To free a meat grinder's head for washing, the user unscrews a stainless M10 stud by hand, and this part is the grip on that stud. Measured from the head's axis, the stud's outer end stands at 76 mm and the gearcase into which it screws begins at 37 mm, so up to 39 mm of stud are free. The part must clear the gearcase when the stud is fully home. Hands are wet and greasy, and may apply 5 N m. It is washed with detergent, and it must never come loose on the stud. 1,500 are made a year.

Greasy hands need diameter and something to push against. I make the grip 54 mm across with six shallow flutes, and 12.5 mm thick at the rim.

It is moulded in glass-filled nylon, PA6-GF30, directly over the stud, so there is no screw or glue to work loose. A hub 18 mm across, tapering to 17 mm, surrounds 30 mm of the stud. At 5 N m the shear on the stud's surface is 5,000 / (2π × 25 × 30) = 1.1 MPa. Nylon does not bond to stainless steel, though. On a smooth stud only the moulding's shrinkage would grip, and that grip eases as the nylon takes up water, so the knob could come loose. I therefore ask the stud's designer for a straight knurl over the stud's outer 25 mm, 10 mm across its ridges, with 1 mm pitch and 0.5 mm depth. Behind it comes a groove 2 mm wide and 8.4 mm across, which is no thinner than the core of the M10 thread. The knob is moulded round both, and its bore is drawn to suit. The knurl takes the turning: the shear there is 5,000 / (2π × 25 × 25) = 1.3 MPa, which nylon moulded into a knurl will hold. The groove keeps the knob from sliding off along the ridges: at a pull of 200 N the shear on the ring of nylon in it is 200 / (2π × 5 × 2) = 3.2 MPa.

The hub ends 9 mm short of the gearcase. A face 3 mm thick covers the stud's outer end, so the palm meets no metal. The grip is hollow from behind, which keeps the moulding from sinking, and the hollow faces the gearcase.

CAD program (FreeCAD, mm):

```python
"""Lock knob. Z = 0 is its outer face, 79 mm from the head's axis; Z runs along the stud toward the gearcase."""

import FreeCAD as App
import Part
from FreeCAD import Vector
from math import cos, radians, sin, sqrt

LOCK_FLOOR = 18.5
KNOB_R, KNOB_T, KNOB_FLUTES, KNOB_HUB_R, KNOB_L, KNOB_X = 27, 12.5, 6, 9, 33, -79
KNOB_WALL = 3
KNOB_STUD_R = 5
KNURL_RIDGES, KNURL_DEEP, KNURL_L, KNURL_GROOVE_R, KNURL_GROOVE_W = 31, 0.5, 25, 4.2, 2  # the knurl takes the turning, the groove behind it a pull


def polar(r, angle):
    return r * cos(radians(angle)), r * sin(radians(angle))


def rod(profile):
    """The solid of a profile of (radius, station) about Z, filled to its axis."""
    points = [(0, profile[0][1]), *profile, (0, profile[-1][1]), (0, profile[0][1])]
    outline = Part.makePolygon([Vector(r, 0, z) for r, z in points])
    return Part.Face(outline).revolve(Vector(0, 0, 0), Vector(0, 0, 1), 360)


KNOB_STUD_L = -KNOB_X - LOCK_FLOOR  # from the knob's outer face to the stud's dog point
KNURL_END = KNOB_WALL + KNURL_L
KNOB_STUD = [(KNURL_GROOVE_R, KNOB_WALL), (KNURL_GROOVE_R, KNURL_END + KNURL_GROOVE_W), (KNOB_STUD_R, KNURL_END + KNURL_GROOVE_W), (KNOB_STUD_R, KNOB_STUD_L - 6.5), (3.5, KNOB_STUD_L - 5), (3.5, KNOB_STUD_L - 0.5), (3, KNOB_STUD_L)]


def make_knob_stud():
    """The stud with its knurl, chamfered at the outer end; the knob is moulded round it."""
    ridges = [Vector(*polar(KNOB_STUD_R - KNURL_DEEP * (k % 2), 180 * k / KNURL_RIDGES), KNOB_WALL) for k in range(2 * KNURL_RIDGES)]
    knurl = Part.Face(Part.makePolygon(ridges + [ridges[0]])).extrude(Vector(0, 0, KNURL_L))
    knurl = knurl.common(rod([(KNOB_STUD_R - 0.6, KNOB_WALL), (KNOB_STUD_R + 0.1, KNOB_WALL + 0.7), (KNOB_STUD_R + 0.1, KNURL_END)]))
    return knurl.fuse(rod(KNOB_STUD)).removeSplitter()


def knob_section(z, r):
    """The fluted outline at height z."""

    def at(radius, angle):
        return Vector(*polar(radius, angle), z)

    edges = []
    for k in range(KNOB_FLUTES):
        a = 360 * k / KNOB_FLUTES
        edges += [
            Part.Arc(at(r, a - 17), at(r, a), at(r, a + 17)).toShape(),
            Part.LineSegment(at(r, a + 17), at(r - 1.5, a + 21)).toShape(),
            Part.Arc(at(r - 1.5, a + 21), at(r - 1.5, a + 30), at(r - 1.5, a + 39)).toShape(),
            Part.LineSegment(at(r - 1.5, a + 39), at(r, a + 43)).toShape(),
        ]
    return Part.Wire(edges)


def knob_outside():
    grip = Part.makeLoft([knob_section(0, KNOB_R - 0.5), knob_section(KNOB_T, KNOB_R)], True, True)
    return grip.common(rod([(KNOB_R - 2.5, 0), (KNOB_R + 1, 2), (KNOB_R + 1, KNOB_T)]))


def knob_hollow():
    inner = KNOB_R - 1 - KNOB_WALL
    start = Vector(inner - 1.5, 0, KNOB_WALL)
    end = Vector(inner - 0.5, 0, KNOB_WALL + 1)
    bulge = (1.1 - sqrt(1.1**2 - 0.5)) / sqrt(2)  # of the 1.1 mm corner radius beyond its chord, along X and Z
    corner = Part.Arc(start, (start + end) * 0.5 + Vector(bulge, 0, -bulge), end).toShape()
    sides = Part.makePolygon([
        end,
        Vector(inner, 0, KNOB_T),
        Vector(KNOB_HUB_R, 0, KNOB_T),
        Vector(KNOB_HUB_R + 0.2, 0, KNOB_WALL + 1),
        Vector(KNOB_HUB_R + 1.2, 0, KNOB_WALL),
        start,
    ])
    outline = Part.Wire([corner, *sides.Edges])
    return Part.Face(outline).revolve(Vector(0, 0, 0), Vector(0, 0, 1), 360)


knob = (
    knob_outside()
    .cut(knob_hollow())
    .fuse(rod([(KNOB_HUB_R, KNOB_T), (KNOB_HUB_R - 0.5, KNOB_L)]))
    .cut(make_knob_stud())
    .removeSplitter()
)

result = knob
Part.show(result)
```
